- Purpose: hold the cutting blade and the tape wiper of a tape dispenser between its two side plates.
- Datum: axis of the upper cross rod, midway between the plates; x rear, y up, z across, mm.
- Rod: 8 across, along z. Plates: inner faces at z = ±27, 1.5 thick, each with a slot 11 x 3.6 centred at (-15.5, -12.5).
- Blade: 52.8 wide and 0.5 thick, its underside at y = -10.9. The wiper's foot, 2.5 thick, lies on it. Two 2.9 x 13 screws go down through both at x = -25, z = ±15.
- A roller 40 across turns at (-9.5, -39.5) and must stay clear.
- Tearing the tape pushes the blade rearward with 30 N.
- Tape adhesive and cardboard dust about. Yearly need: 100,000.

The rod carries the bridge, but alone it would let it swing. A tab at each end, 10.6 x 3.2, enters the plate's slot and stops that. Tearing turns the bridge with 30 × 10.9 = 327 N mm; at 15.5 mm ahead of the rod, the tabs share 21 N.

One ABS moulding joins shelf, rod housing and tabs. The housing is a round shroud 17 mm across, hollowed to 2.5 mm walls, with an 8.3 mm bore for the rod at its ends. Slides form the bores and tabs; everything else draws square to the shelf.

The shelf is 3.2 mm thick and flat, so the thin blade has a firm seat under its screws. A lip turned down at the front stiffens it across the 54 mm span. Two studs 6.2 mm across lengthen the screw holes to 10.6 mm, for the 10 mm of screw that reaches them. Pilots are 2.35 mm.

The underside keeps about 1 mm from the roller.

CAD program (CadQuery, mm):

```python
"""Bridge. Shroud, blade shelf and tape apron in one, with a tab through each plate; z = 0 lies midway.

The upper cross rod's axis is not the origin here: it lies at x = -55, y = 61.5.
"""

import math

import cadquery as cq

HEAD_W = 54  # between the plates, for tape 48 to 50.8 wide
SHROUD_AT = (-55, 61.5)
INSIDE_R = 0.6  # in the corners of mouldings
SLOT_AT = (-70.5, 49)
SLOT_R = 0.75
BORE_DRAFT = 0.55
SHROUD_R, SHROUD_LIP, BRIDGE_WALL, SHELF_T, TAB_L, TAB_OUT = 8.5, 5, 2.5, 3.2, 10.6, 2
SHELF_X, APRON_Y, BRIDGE_Y, STUD_Y, STUD_D, STUD_PILOT, ROD_BORE = -88, 38.5, 43, 40, 6.2, 2.35, 8.3
SHELF_Y = SLOT_AT[1] + SHELF_T / 2
BLADE_SCREW_X = -80
BLADE_SCREW_SPAN = 30

(x, y), inner, under = SHROUD_AT, SHROUD_R - BRIDGE_WALL, SHELF_Y - SHELF_T
front, half = x - SHROUD_R, HEAD_W / 2

bridge = (
    cq.Workplane("XY")
    .polyline([(front, y), (front - 0.2, SHELF_Y), (SHELF_X, SHELF_Y), (SHELF_X + 0.2, APRON_Y), (SHELF_X + 2, APRON_Y),
               (SHELF_X + 2.2, under), (front, under), (front + 0.2, BRIDGE_Y), (x - inner - 0.4, BRIDGE_Y), (x - inner, y)])
    .close()
    .extrude(half, both=True)
    .edges(cq.selectors.BoxSelector((SHELF_X + 1, under - 0.1, -1), (x, SHELF_Y + 0.1, 1)))
    .fillet(INSIDE_R)
)
shroud = cq.Workplane("XY").center(x, y).circle(SHROUD_R).extrude(half, both=True)
bridge = bridge.union(shroud)

hollow = (
    cq.Workplane("XY")
    .moveTo(x - inner, y)
    .threePointArc((x, y + inner), (x + inner, y))
    .lineTo(x + inner + 0.1, y - SHROUD_LIP)
    .lineTo(x + SHROUD_R, y - SHROUD_LIP)
    .lineTo(x + SHROUD_R, BRIDGE_Y)
    .lineTo(x - inner - 0.4, BRIDGE_Y)
    .close()
    .extrude(half, both=True)
)
between_ends = (
    cq.Workplane("ZX", origin=(0, BRIDGE_Y, 0))
    .rect(HEAD_W - 2 * BRIDGE_WALL + 1, 200)
    .extrude(y + SHROUD_R - BRIDGE_Y, taper=1)
)
bridge = bridge.cut(hollow.intersect(between_ends))

tabs = (
    cq.Workplane("XY")
    .center(*SLOT_AT)
    .rect(TAB_L, SHELF_T)
    .extrude(half + TAB_OUT, both=True)
    .edges("|Z")
    .fillet(SLOT_R - 0.2)
)
rod_bore = cq.Workplane("XY").center(x, y).circle(ROD_BORE / 2).extrude(half, both=True)
bridge = bridge.union(tabs).cut(rod_bore)


def drafted_pin(d, top, z, draft):
    """Round pin from y = top down to STUD_Y, narrowing by the draft angle."""
    length = top - STUD_Y
    end_r = d / 2 - length * math.tan(math.radians(draft))
    return cq.Workplane(
        obj=cq.Solid.makeCone(d / 2, end_r, length, cq.Vector(BLADE_SCREW_X, top, z), cq.Vector(0, -1, 0))
    )


for z in (-BLADE_SCREW_SPAN / 2, BLADE_SCREW_SPAN / 2):
    bridge = bridge.union(drafted_pin(STUD_D, under, z, 1))
    bridge = bridge.cut(drafted_pin(STUD_PILOT, SHELF_Y, z, BORE_DRAFT))

result = bridge
```
